Design the upright of a welded frame that carries a lifting boom. Heights are from the floor, x from the frame's fold axis; the upright's middle is at x = 480 mm.

- From behind: 50.8 mm square chords at 1,807 and 2,100 mm, and a tie of the same section rising at 24°, whose axis meets the rear face at 2,347 mm. The lowest chord's far end is welded to a block that starts at 1,776 mm.
- On its two sides: flat cheeks that hold the boom's pin at x = 600, height 2,340 mm. The boom's hub between them is 63 mm wide and needs half a millimetre of play.
- In front: a stub that carries the lift cylinder's pin at x = 640, height 1,807 mm. The cylinder pushes down there with up to 5.9 kN, and back toward the lowest chord with up to 7.9 kN.

All joints are welded. We make 200 frames a year.

The hub sets the width: a section 63.5 mm wide, with the cheeks flat on its sides, leaves the 63 mm hub its half millimetre without any spacer. Along x it is 50.8 mm deep, with a wall of 4.76 mm.

The cylinder's pin is 160 mm in front of the middle, so 5.9 kN bends the foot with 0.94 kN·m. With a modulus of about 14 cm³ that is 67 MPa, and S355 has ample reserve for the welds. The backward push runs straight on into the lowest chord.

It runs from 1,776 mm, level with the block, to 2,375 mm, where the tie's upper edge meets it, so the tie is welded all round. That makes 599 mm. Both ends are sawn square. One 4 mm vent, a quarter of the way up, lets air out when the ends are closed by welding.

The model, in OpenSCAD:

```openscad
// Post, drawn lying down: x runs up it from its foot, which is 1,776 mm over the floor, and its underside (-z) is the front.

$fn = 96;

// hollow sections
WALL = 4.76;
HEAVY_WALL = 6.35;
CORNER = 1.5;  // their outer corner radius, in walls
VENT = 4;  // hole in each tube that is welded shut
TUBE = 50.8;  // chords, tie and stub, square; the post's depth too
LOW_BLOCK_Z = 1776;
POST_W = 63.5;
POST_TOP = 2375;
POST_L = POST_TOP - LOW_BLOCK_Z;

module rounded_rectangle(w, h, r) {
    offset(r = r)
        square([w - 2 * r, h - 2 * r], center = true);
}

module hollow_section(w, h, wall) {
    difference() {
        rounded_rectangle(w, h, CORNER * wall);
        rounded_rectangle(w - 2 * wall, h - 2 * wall, (CORNER - 1) * wall);
    }
}

// The vent in a tube's underside.
module vent(x, height) {
    translate([x, 0, -height / 2])
        cylinder(h = 3 * HEAVY_WALL, d = VENT, center = true);
}

difference() {
    rotate([90, 0, 90])
        linear_extrude(height = POST_L)
            hollow_section(POST_W, TUBE, WALL);
    vent(POST_L / 4, TUBE);
}
```
